A massage chair's wired handset needs a resting place in the padded left armrest, from which the sitter can pick it up without looking. The handset is 212 × 64 mm and 19 mm thick; its lead leaves the underside 82 mm forward of the centre and 4 mm inboard, through a strain relief whose 18 mm flange stands 2 mm proud. The padding can give up an area of 260 × 100 mm, the place is visible and touched daily in a living room, and 3,000 are needed a year.

The handset must lie flat, stay put and be easy to grasp. A shallow open tray does this, injection moulded in ABS and painted.

It measures 240 × 84 mm outside and 17 mm deep, with a 2 mm wall. That leaves roughly 11 mm at the handset's ends and 7 mm along its sides for fingertips. The handset rests on the 2 mm floor, so its top stands 2 + 19 − 17 = 4 mm above the rim.

A 20 mm hole in the floor lies under the lead. It clears the 18 mm flange, which would otherwise hold the handset off the floor. The walls lean by 3° and so release from the mould. Corners of 14 mm and a 4 mm rounding round the floor spare the padding below the rim. Fingers reach over the rim and the lead rubs on the hole every day, and square edges would feel sharp to the fingers and chafe the lead. So the edges of both are rounded by 0.5 mm, which leaves 1 mm of the 2 mm thickness between each pair. The mould parts 0.5 mm below the rim and halfway through the hole, so that its seam stays off the edges that are touched.

The part in CadQuery (millimetres):

```python
"""Handset cradle, drawn upside down: the rim lies on z = 0 and the floor on top. x runs backward from the handset's centre, and -y is inboard."""

from math import cos, radians
import cadquery as cq

CONTROL_Y = 326
DUCT_X = 665
DUCT_Y = 322
HANDSET_AT = (746, 770)
HANDSET_SLOPE = -9.5
CRADLE_TRAY = (240, 84, 17)
CORD_PORT_D = 14
CORD_PORT = ((DUCT_X - HANDSET_AT[0]) / cos(radians(HANDSET_SLOPE)), DUCT_Y - CONTROL_Y)


def dish(size, corner, edge, inset=0):
    """A drafted, round-edged cap on z = 0, filled; with an inset it is the room inside."""
    length, width, height = size
    outline = cq.Sketch().rect(length - 2 * inset, width - 2 * inset).vertices().fillet(corner - inset)
    return (
        cq.Workplane("XY")
        .placeSketch(outline)
        .extrude(height - inset, taper=3)
        .faces(">Z")
        .edges()
        .fillet(edge - inset)
    )


def shell_of(size, corner, edge):
    return dish(size, corner, edge).cut(dish(size, corner, edge, 2))


def make_handset_cradle():
    port = (
        cq.Workplane("XY", origin=(*CORD_PORT, CRADLE_TRAY[2] - 3))
        .circle((CORD_PORT_D + 6) / 2)
        .extrude(4)
    )
    return (
        shell_of(CRADLE_TRAY, 14, 4)
        .cut(port)  # for the lead
        .edges()
        .filter(lambda e: e.Center().z < 0.01 or e.IsClosed())
        .fillet(0.5)  # the rim, and the hole's two circles
    )


result = make_handset_cradle()
```
